200 a year of these uprights go into equipment cabinets, one on each side. Each is welded between the deck and a roof plate 1,208.5 mm above it. On its outer face lies a 1.5 mm service panel, held by M5 screws on the post's middle line at 70, 620 and 1,170 mm above the deck. That panel comes off at every service, and nobody can reach behind it.

Three shelf runners are welded to the inner face, with their tops 387, 687 and 967 mm up. Together they bring about 300 N down each post. There is room for 30 x 30 mm: a drip tray on the deck starts 36.5 mm in from the panel's inner face, and has to slide past the post. Indoor use, painted.

The load is small: 300 N on about 215 mm2 of steel is under 2 MPa. What decides the section is that it needs flat faces for panel and runners, and room for a good thread. I use S235 hollow section, 30 x 30 x 2 mm, sawn square to 1,208.5 mm.

A 2 mm wall is too thin to tap for a screw that's undone at every service, and a loose nut can't be held inside. So the outer wall gets three 7 mm holes for M5 rivet nuts, drilled in a jig. The nuts are 12 mm long and the tube is 26 mm inside, so they set freely. The inner wall stays whole for the runners' welds. The hole pattern isn't symmetrical top to bottom, so the jig locates from the foot.

CAD program (FreeCAD, mm):

```python
"""Middle post."""

import FreeCAD as App
import Part
from FreeCAD import Vector

DECK_Z = 130
SKIN = 1.5
PANEL_TOP = 1343
POST = 30
POST_WALL = 2
ROOF_T = 3
RIVET_NUT_D = 7
ROOF_Z = PANEL_TOP - SKIN
POST_SCREW_ZS = (200, 750, 1300)
Y = Vector(0, 1, 0)


def rod(points, way, d, length):
    """Cylinders that run that way from the points."""
    return [Part.makeCylinder(d / 2, length, p, way) for p in points]


def drill(shape, points, way, d, depth):
    """Holes from the points, that way."""
    return shape.cut(rod([p - way * 0.5 for p in points], way, d, depth + 1))


def rounded_bar(w, h, r, length):
    """Solid bar along z from 0, with rounded long edges."""
    bar = Part.makeBox(w, h, length, Vector(-w / 2, -h / 2, 0))
    return bar.makeFillet(r, [e for e in bar.Edges if e.BoundBox.ZLength > length / 2])


def tube(w, h, wall, length):
    """Hollow section along z from 0."""
    outer = rounded_bar(w, h, 2 * wall, length)
    inner = rounded_bar(w - 2 * wall, h - 2 * wall, wall, length)
    return outer.cut(inner)


POST_L = ROOF_Z - ROOF_T - DECK_Z


def make_post():
    return tube(POST, POST, POST_WALL, POST_L)


screw_points = [Vector(0, -POST / 2, z - DECK_Z) for z in POST_SCREW_ZS]
result = drill(make_post(), screw_points, Y, RIVET_NUT_D, POST_WALL)
Part.show(result)
```
